Plastic chips fall just inside the door of a saw housing, above a run of cables. They must slide over the cables into a tray opening.

Datum: the inner face of the door-side skin (x = 0), the inside of the front plate (y = 0) and the doorway's lower edge (z = 0), in mm.

- Skin and front plate are steel, 3 and 10 thick, and carry the chute.
- Floor at z = −238; the tray opening starts at x = 262 and runs from y = 70 to 330.
- Cables lie round x = 127, 34 to each side, up to z = −198.
- A fixed plate stands at y = 340, from x = 87 inward; behind its edge a wall stands at y = 360.
- A bar against the skin, 10 deep, starts at y = 345.
- Skin, front plate, bar and chute are lifted off forward together, so the chute may touch neither the fixed plate nor the wall. It must also clear the bar.
- Load: chips, or a dropped tool. 60 a year.

A plain flat sheet does most of this, with no bends. I cut it by laser from 3 mm DC01, the same thickness as the skin, which makes the weld easy and survives a dropped tool.

It starts 10 mm below the doorway and falls at 40°. The slope's tangent is 0.84, well above the friction of plastic on paint, so chips keep sliding. At 350 mm long it reaches 268 mm inward and 225 down. Its lower edge then hangs 6 mm past the rim of the tray opening and 3 mm over the floor, and it passes well above the cables. The opening is shorter than the chute, though: chips that come down the first 70 mm from the front plate, or the last 9, stop on the floor and must be swept in through the door when the tray is emptied. There the sheet as drawn misses its task. It needs two strips of the same steel, 20 mm high, welded on edge to its upper face to steer these chips in: one from the front edge, 200 mm up the slope, to y = 75 at the lower edge, the other from the rear edge, 50 mm up the slope, to y = 325. Along both, chips still fall at 37° or more. Only the few that land behind a strip are then left to sweep.

The rear edge follows what stands behind it. Most of it ends at 339 mm, 1 mm short of the fixed plate. Between the bar and that plate's edge a wing runs on to 359 mm, 1 mm short of the wall, so hardly any chips drop through there. The first 15 mm stop at 344, clear of the bar.

The model, in FreeCAD:

```python
"""Chip chute, modelled flat.

Its origin is the datum's (0, 0, -10). In place, x falls inward at 40 degrees
and z = 0 is the underside.
"""

import FreeCAD as App
import Part
from FreeCAD import Vector

FRONT_Y, REAR_Y, WALL_T, HOOD_T = 410, 790, 10, 3
INSIDE_L = REAR_Y - FRONT_Y - 2 * WALL_T
CHAMBER_L = 339
CHUTE_L = 350
CHUTE_WING = (15, 109)

# x runs downhill, from the skin under the doorway over the cables to the tray
(near, far), rear = CHUTE_WING, INSIDE_L - 1
points = [
    (0, 0),
    (CHUTE_L, 0),
    (CHUTE_L, CHAMBER_L),
    (far, CHAMBER_L),
    (far, rear),
    (near, rear),
    (near, CHAMBER_L + 5),
    (0, CHAMBER_L + 5),
]
outline = Part.makePolygon([Vector(x, y, 0) for x, y in points + points[:1]])
chute = Part.Face(outline).extrude(Vector(0, 0, HOOD_T))

result = chute
Part.show(result)
```
